Two small wind vanes measure angle of attack and sideslip on a boom ahead of a test aircraft. Their sensors need a common mount.

Distances run from the nose tip, in mm: z forward along the boom, x up, y right. The boom is a round tube of 8 outside. Each sensor is a cylinder 16 across and 11 high; its lead leaves the side 9 above the base. The angle-of-attack sensor's base centre is at x 13, y −6.2, z 320, and its shaft points left. The sideslip sensor's is at x −6.2, y 0, z 307, and its shaft points down. The leads enter the boom from below through a 3.5 hole at z 285, which must stay open.

Each vane pushes with about 1 N at 50 m/s, in rain and sun. One mount a year.

The sensors' angles to the boom go straight into the measurement, so one piece should hold both. I print it in PA12: two cups facing different ways on a sleeve would need several setups to machine, and the loads are only about 1 N.

The sleeve is 12 mm outside with an 8.2 mm bore, which slides on the boom with room for glue. It runs from z 295 to 328, so its rear end stays 8 mm clear of the lead hole.

Each cup has a 16.2 mm bore, a 1.2 mm wall and a 2 mm floor. The floors end 0.1 mm outside the sleeve's bore, so the tube passes freely. The cups are 7 mm deep, which leaves the leads, 9 mm up, free to come out. A small block ties the upper cup to the sleeve, because its centre stands 13 mm above the boom's axis.

CAD program (FreeCAD, mm):

```python
"""Vane hub."""

import FreeCAD as App
import Part
from FreeCAD import Vector


def block(x0, x1, y0, y1, z0, z1):
    return Part.makeBox(abs(x1 - x0), abs(y1 - y0), abs(z1 - z0), Vector(min(x0, x1), min(y0, y1), min(z0, z1)))


def rod(diameter, start, end):
    way = Vector(*end) - Vector(*start)
    return Part.makeCylinder(diameter / 2, way.Length, Vector(*start), way)


def facing(point, way):
    """A place at the point, with its z along that way."""
    return App.Placement(Vector(*point), App.Rotation(Vector(0, 0, 1), Vector(*way)))


BOOM = (8, 1)
VANES_AT = (320, 307)
SENSOR = (16, 11)
ALPHA_PLACE = facing((13, -6.2, VANES_AT[0]), (0, -1, 0))  # in the boom's frame, where x is up and y is right
BETA_PLACE = facing((-6.2, 0, VANES_AT[1]), (-1, 0, 0))


def make_vane_hub():
    """In the boom's frame: a sleeve with a cup for each sensor."""
    places = (ALPHA_PLACE, BETA_PLACE)
    sleeve = rod(12, (0, 0, VANES_AT[1] - 12), (0, 0, VANES_AT[0] + 8))
    arm = block(3, 12, -5.5, 1, VANES_AT[0] - 5, VANES_AT[0] + 5)
    cups = [rod(SENSOR[0] + 2.6, (0, 0, -2), (0, 0, 7)).transformed(place.toMatrix()) for place in places]
    hub = sleeve.multiFuse([arm] + cups).removeSplitter()
    for place in places:
        hub = hub.cut(rod(SENSOR[0] + 0.2, (0, 0, 0), (0, 0, 12)).transformed(place.toMatrix()))
    hub = hub.cut(rod(BOOM[0] + 0.2, (0, 0, 280), (0, 0, 350)))
    return hub.removeSplitter()


result = make_vane_hub()
Part.show(result)
```
